Torque from a worm gearbox must reach the twin sprocket that hoists a palletizer's arm. Along the axis from the middle of the two chains, the sprocket's 28 mm bore runs from −26 to 35 mm and the gearbox's 28 mm hollow shaft from 40 to 160 mm, both with 8 mm DIN 6885 keyways; a 6205 bearing (25 mm bore) sits from −46 to −31 mm, with a loose spacer ring between it and the sprocket. The drive peaks at 227 Nm, the chains pull down with 4 kN, and the shaft must come out of the gearbox for service.

With 227 Nm and 4 kN on a 28 mm bore, C45 bar is ample: torsion alone is about 53 MPa on the full section. The shaft is turned from both ends, 205.5 mm long.

A 36 mm collar fills the 5 mm between sprocket and gearbox and locates both. On one side the sprocket is held against it by spacer and bearing; the 28 mm seat stops 0.5 mm short of the hub's end, so the spacer presses on the hub and not on the shaft. On the other side an M12 thread in the end pulls the collar against the hollow shaft, and here too the shaft ends 0.5 mm short, so that the washer bears.

The sprocket's key is 56 mm long. Its flanks take 227 Nm / 14 mm = 16 kN over 48 x 3 mm, about 113 MPa. The gearbox's key is 80 mm. The bearing seat is ground to 25.01 mm for a light press fit.

The model, in build123d:

```python
"""Sprocket shaft."""

import math
from build123d import *

CUT = Mode.SUBTRACT
UP = (0, 0, 1)
FORE = (1, 0, 0)
LEFT = (0, 1, 0)
PITCH = {3: 0.5, 4: 0.7, 5: 0.8, 6: 1, 8: 1.25, 10: 1.5, 12: 1.75, 20: 2.5}
CORE = {3: 2.5, 4: 3.3, 5: 4.2, 6: 5, 8: 6.8, 10: 8.5, 12: 10.2}
SCREW_DEPTH = {5: 10, 6: 14, 8: 18, 10: 18, 12: 18}
LEAD_IN = 0.5
KEYS = {14: (5, 2.3), 19: (6, 2.8), 20: (6, 2.8), 22: (6, 2.8), 28: (8, 3.3), 32: (10, 3.3)}  # DIN 6885: width, depth in the hub
GEARBOX_Y = 100
GEARBOX_W = 120
SPROCKET_HUB = (-26, 35)
CHEEK_Y = -31
BEARING_BORE = 25
BEARING_W = 15
BEARING_SEAT = BEARING_BORE + 0.01
SHAFT_D, COLLAR_D = 28, 36
SHAFT_KEYS = ((sum(SPROCKET_HUB) / 2, 56), (GEARBOX_Y, 80))  # middle and length


def disc(d, z0, z1, at=((0, 0),), mode=Mode.ADD):
    with Locations(*[(x, y, (z0 + z1) / 2) for x, y in at]):
        Cylinder(d / 2, abs(z1 - z0), mode=mode)


def facing(at, way, x=None):
    """A place whose z points that way."""
    return Plane(at, x or (LEFT if abs(way[0]) > 0.9 else FORE), way).location


def core_depth(size, depth):
    return depth + 3 * PITCH[size]


def blind_thread(size, depth, mouths, way):
    """Tapped holes that open that way, each with its core hole and drill point."""
    core, deep = CORE[size] / 2, core_depth(size, depth)
    with BuildSketch(Plane.XZ, mode=Mode.PRIVATE) as half:
        Polygon((0, 0), (0, -deep - core * math.tan(math.radians(31))), (core, -deep), (core, -depth), (size / 2, -depth), (size / 2, 0), align=None)
    hole = revolve(half.sketch, Axis.Z, mode=Mode.PRIVATE)
    with Locations(*[facing(at, way) for at in mouths]):
        add(hole, mode=CUT)


SHAFT_STEPS = [(BEARING_SEAT, CHEEK_Y - BEARING_W), (SHAFT_D, SPROCKET_HUB[0] + 0.5), (COLLAR_D, SPROCKET_HUB[1]), (SHAFT_D, GEARBOX_Y - GEARBOX_W / 2)]
SHAFT_END = GEARBOX_Y + GEARBOX_W / 2 - 0.5
KEYSEAT = 4

with BuildPart() as shaft:
    for (d, z0), z1 in zip(SHAFT_STEPS, [z for _, z in SHAFT_STEPS[1:]] + [SHAFT_END]):
        disc(d, z0, z1)
    rims = shaft.edges().filter_by(GeomType.CIRCLE).group_by(Axis.Z)
    chamfer([rims[0][0], rims[1].sort_by(SortBy.RADIUS)[-1], rims[-1][0]], LEAD_IN)
    with BuildSketch(Plane.YZ.offset(SHAFT_D / 2)):  # DIN 6885 keyseats
        for z, length in SHAFT_KEYS:
            with Locations((0, z)):
                SlotOverall(length, KEYS[SHAFT_D][0], rotation=90)
    extrude(amount=-KEYSEAT, mode=CUT)
    blind_thread(12, SCREW_DEPTH[12], [(0, 0, SHAFT_END)], UP)

result = shaft.part
```
